A toy quadcopter's rotor is driven by a wheel on the lower end of its shaft. Please design that wheel as light as you can; four go into each craft, 400,000 a year.

Datum: the shaft's axis, with z 0 in the body's seam and z pointing down in flight. The bearing is a bronze bush, 5 mm across, with its end face at z 1.0. The shaft is 1.95 mm, knurled, and ends at z 5.7. Your part should stop 0.3 mm from the bearing without a gauge, and then rub on it, since the rotor pulls upward with 0.5 N.

It is driven by a nylon pinion: module 0.4, 20°, 9 teeth, shift +0.35, at 12.6 mm centres, with teeth from z 2.7 to 6.0. The torque on your shaft is at most 9 mN m, at up to 5,700 rpm, dry.

Free room: radius 11.7 mm, down to z 8; the motor's mount reaches z 2.4 close by, but stays at z 1.0 within 3.3 mm of the axis.

Acetal slides well on both bronze and nylon without grease, and moulds accurately, so the wheel is injection moulded from it. Six to one gives 54 teeth. With a shift of −0.35 the tips come to 22.1 mm, inside the room.

Only the rim needs width: 2.3 mm, from z 3.2 to 5.5, inside the pinion's length and 0.8 mm clear of the motor's mount, or 0.5 mm in flight, when the rotor has drawn the hub up to the bearing. The web is 0.9 mm thick with five 4.5 mm holes, to save mass.

The 5 mm hub reaches up to z 1.3 and down to 6.6. Its 1.87 mm bore is 0.08 mm tight on the knurl, a stretch of 4.3%, and carries the torque over about 3.7 mm between the chamfers. The bore is blind and bottoms on the shaft's end, which sets the 0.3 mm gap by itself. The closed end takes the gate in its middle, so the pressed hub has no weld line. Teeth and bore come from the same mould half and run true.

The part in FreeCAD (millimetres):

```python
"""Main gear."""

import math
import FreeCAD as App
import Part
from FreeCAD import Vector

MODULE, PINION_TEETH, GEAR_TEETH, SHIFT, BACKLASH = 0.4, 9, 54, 0.35, 0.13
GEAR_Z, GEAR_W, GEAR_TOP = 3.2, 2.3, 6.6
SHAFT_D = 1.95
SHAFT_TO = 5.7
PRESS_HUB_D, KNURL_BITE = 5, 0.08  # the acetal hub stretches over the knurl's crests
TUBE_TO = 1
END_FLOAT = 0.3


def polar(r, angle):
    return Vector(r * math.cos(math.radians(angle)), r * math.sin(math.radians(angle)), 0)


def post(d, z0, z1, taper=0.0):
    """A round boss or core pin, d across at z0; it narrows by taper toward z1."""
    height = abs(z1 - z0)
    base, direction = Vector(0, 0, z0), Vector(0, 0, z1 - z0)
    if taper == 0:
        return Part.makeCylinder(d / 2, height, base, direction)
    return Part.makeCone(d / 2, d / 2 - height * math.tan(math.radians(taper)), height, base, direction)


def involute_wheel(teeth, shift):
    """The outline of a 20 degree spur wheel, with a tooth on +x."""
    pitch, pressure = MODULE * teeth / 2, math.radians(20)
    base, root, tip = pitch * math.cos(pressure), pitch + MODULE * (shift - 1.4), pitch + MODULE * (shift + (0.85 if shift > 0 else 1))
    thick = MODULE * (math.pi / 2 + 2 * shift * math.tan(pressure)) - BACKLASH * teeth / (PINION_TEETH + GEAR_TEETH)

    def half(r):
        roll = math.acos(min(base / r, 1))
        return math.degrees(thick / 2 / pitch + math.tan(pressure) - pressure - math.tan(roll) + roll)

    start, step = max(base, root), 360 / teeth
    flank = [start, (start + tip) / 2, tip]
    edges = []
    for k in range(teeth):
        rising = [polar(r, k * step - half(r)) for r in flank]
        falling = [polar(r, k * step + half(r)) for r in reversed(flank)]
        if root < base:
            edges.append(Part.makeLine(polar(root, k * step - half(start)), rising[0]))
        edges.append(Part.Arc(*rising).toShape())
        edges.append(Part.makeLine(rising[-1], falling[0]))
        edges.append(Part.Arc(*falling).toShape())
        if root < base:
            edges.append(Part.makeLine(falling[-1], polar(root, k * step + half(start))))
        edges.append(Part.makeLine(polar(root, k * step + half(start)), polar(root, (k + 1) * step - half(start))))
    return Part.Face(Part.Wire(edges))


def make_main_gear():
    outline = involute_wheel(GEAR_TEETH, -SHIFT)
    outline.rotate(Vector(0, 0, 0), Vector(0, 0, 1), 180 / GEAR_TEETH)
    outline.translate(Vector(0, 0, GEAR_Z))
    gear = outline.extrude(Vector(0, 0, GEAR_W))
    gear = gear.cut(post(18.2, GEAR_Z + GEAR_W, GEAR_Z + 0.9, 3))
    gear = gear.multiFuse([post(PRESS_HUB_D, GEAR_Z, TUBE_TO + END_FLOAT, 1), post(PRESS_HUB_D, GEAR_Z, GEAR_TOP, 1)]).removeSplitter()
    for k in range(5):
        gear = gear.cut(post(4.5, GEAR_Z - 1, GEAR_TOP).translated(polar(5.8, k * 72)))
    gear = gear.cut(post(SHAFT_D - KNURL_BITE, 0, SHAFT_TO))
    gear = gear.cut(post(SHAFT_D + 0.5, TUBE_TO + END_FLOAT, TUBE_TO + END_FLOAT + 0.4, 45))
    return gear.removeSplitter()


result = make_main_gear()
Part.show(result)
```
